- The last link of a robot arm: it joins the wrist to any standard tool and houses the tool's electronics.
- Datum: the tool face; depths run toward the arm, angles from the wrist's key, anticlockwise as seen from the tool.
- Tool: ISO 9409-1-50-4-M6, Ø63 h8, pilot Ø31.5 H7, four M6 on Ø50 at 45°, a 6 mm pin at 90°.
- Wrist: Ø65 spigot, 10 deep in the ring, with eight radial M3 threads 5.7 from its end, the first at 22.5°, and a 3 mm key 7.5 from that end.
- A rubber band, Ø72 inside and 9 wide, covers that joint; its lip closes the 2.5 mm gap to the wrist's housing, past which the ring turns.
- Circuit board: Ø56, on three 14 mm pillars with M3 studs on Ø39, the first at 0°; 8 mm free beyond it for leads.
- Push button M12 x 0.75, head 15, at 42°; socket M10 x 0.75, head 12, at 128°; light guide 2.5 at 0°; the axes of all three 19 deep.
- 3 kg tool, 28 N m peak. Splashes.
- 500 a year.

Nearly every face is round and several carry fits, so I turn the ring from 6061 bar and mill the rest. At 500 a year a casting would save little, since those faces would still be machined. Anodising protects it from milk and wiping.

Its length adds up from what it holds: 12 mm of floor, 14 of pillars, 1.6 of board, 8.4 for leads and 10 of socket, 46 mm in all. The floor is 12 mm because the M6 threads are 8.5 mm deep and must stay blind, to keep water out.

The body is Ø74 with a Ø60 room, so the board has 2 mm round it. The 7 mm wall leaves button and socket nearly 6 mm of thread. Both sit on small spot faces, since a flat head can't seal on a round body. Eight countersunk screws join the wrist; at 28 N m each carries 28,000 / (32.5 × 8) = 108 N.

CAD program (OpenSCAD, mm):

```openscad
// Tool ring. z = 0 lies in the wrist, 89 from the tool face, and z runs toward the tool; the wrist's key is at +x.

$fn = 96;
eps = 0.01;

FLANGE_AT = 89;  // height of the tool face
PITCH = [[3, 0.5], [6, 1]];
CLEAR = 3.4;  // M3
SUNK_HEAD = 6.72;  // ISO 10642 M3
DRILL_PAST = 1.5;  // core hole beyond a blind thread
LEAD_IN = 0.5;
SEAM_GAP = 2.5;  // the band's lip works in it
SOCKET_DEPTH = 10;
BAND_SEAT = 9;
SEAM_SCREW_AT = 4.3;
SEAM_SCREW_SUNK = 0.2;
KEY_SLOT = 3.02;
KEY_SLOT_DEEP = 4.5;

radius = 37.5;  // barrel
nose = 40.5;  // origin to the output face
screws = 8;  // on each circle of the output
neck_r = radius - 0.5;
band_r = radius - 1.5;
socket_r = radius - 5;
throat_r = radius - 7.5;

RING_AT = nose + SEAM_GAP;
RING_STEP = 8;
RING_FLOOR = 12;
TOOL_THREAD = 8.5;
// ISO 9409-1-50-4-M6
FLANGE_R = 31.5;
FLANGE_BOLT_R = 25;
FLANGE_PILOT_R = 15.75;
FLANGE_PILOT_DEEP = 6;
FLANGE_PIN = 6;
FLANGE_PIN_DEEP = 6;
FITTINGS_AT = 70;
FITTING_SEAT = 35.8;
BUTTON_ANGLE = 42;
BUTTON_THREAD = 12;
BUTTON_R = 7.5;
LAMP_ANGLE = 0;
LAMP = 2.5;
OUTLET_ANGLE = 128;
OUTLET_THREAD = 10;
OUTLET_R = 6;
TOOL_PILLAR_R = 19.5;
RING_DECK = FLANGE_AT - RING_FLOOR;
PILLAR_THREAD = 7;

// Copies evenly spaced on a circle.
module polar(r, count, start = 0) {
    for (k = [0 : count - 1])
        rotate([0, 0, start + 360 * k / count]) translate([r, 0, 0]) children();
}

// Turns z outward, at a radius, an angle and a height.
module radial(r, angle, z) {
    rotate([0, 0, angle]) translate([r, 0, z]) rotate([0, 90, 0]) children();
}

// What a blind tapped hole takes out, from z = 0 down: the thread and its core hole.
module blind_thread(depth, d = 3, past = DRILL_PAST, point = 118) {
    core = (d - lookup(d, PITCH)) / 2;
    end = depth + past;
    rotate_extrude()
        polygon([[0, eps], [d / 2, eps], [d / 2, -depth], [core, -depth],
                 [core, -end], [0, -end - core / tan(point / 2)]]);
}

// A countersunk hole for a seam's screw, from its head at z = 0 down.
module seam_screw() {
    hole = CLEAR / 2;
    head = SUNK_HEAD / 2;
    rotate_extrude()
        polygon([[0, 0.5], [head + 0.5, 0.5], [hole, hole - head], [hole, -5], [0, -5]]);
}

// A fitting's flat seat and the hole for its thread.
module fitting(head, thread) {
    cylinder(r = head + 0.5, h = 3);
    translate([0, 0, -9]) cylinder(d = thread, h = 9 + eps);
}

module ring_outline() {
    step = FLANGE_AT - RING_STEP;
    polygon([
        [socket_r, RING_AT + LEAD_IN], [socket_r + LEAD_IN, RING_AT],
        [band_r, RING_AT], [band_r, RING_AT + BAND_SEAT],
        [neck_r, RING_AT + BAND_SEAT], [neck_r, step - 1], [neck_r - 1, step],
        [FLANGE_R, step], [FLANGE_R, FLANGE_AT - LEAD_IN], [FLANGE_R - LEAD_IN, FLANGE_AT],
        [FLANGE_PILOT_R + LEAD_IN, FLANGE_AT], [FLANGE_PILOT_R, FLANGE_AT - LEAD_IN],
        [FLANGE_PILOT_R, FLANGE_AT - FLANGE_PILOT_DEEP], [0, FLANGE_AT - FLANGE_PILOT_DEEP],
        [0, RING_DECK], [throat_r, RING_DECK],
        [throat_r, RING_AT + SOCKET_DEPTH], [socket_r, RING_AT + SOCKET_DEPTH]
    ]);
}

difference() {
    rotate_extrude($fn = 192) ring_outline();

    // the key's slot and the countersunk holes
    translate([0, -KEY_SLOT / 2, RING_AT - eps])
        cube([radius, KEY_SLOT, KEY_SLOT_DEEP + eps]);
    for (k = [0 : screws - 1])
        radial(band_r - SEAM_SCREW_SUNK, 360 * (k + 0.5) / screws, RING_AT + SEAM_SCREW_AT)
            seam_screw();

    // the tool's flange
    translate([0, 0, FLANGE_AT])
        polar(FLANGE_BOLT_R, 4, 45) blind_thread(TOOL_THREAD, 6, point = 140);
    translate([0, FLANGE_BOLT_R, FLANGE_AT - FLANGE_PIN_DEEP - 0.5])
        cylinder(d = FLANGE_PIN, h = FLANGE_PIN_DEEP + 0.5 + eps);

    translate([0, 0, RING_DECK])
        polar(TOOL_PILLAR_R, 3) rotate([180, 0, 0]) blind_thread(PILLAR_THREAD);

    // button, outlet and lamp
    radial(FITTING_SEAT, BUTTON_ANGLE, FITTINGS_AT) fitting(BUTTON_R, BUTTON_THREAD);
    radial(FITTING_SEAT, OUTLET_ANGLE, FITTINGS_AT) fitting(OUTLET_R, OUTLET_THREAD);
    radial(neck_r - 9, LAMP_ANGLE, FITTINGS_AT) cylinder(d = LAMP, h = 9 + eps);
}
```
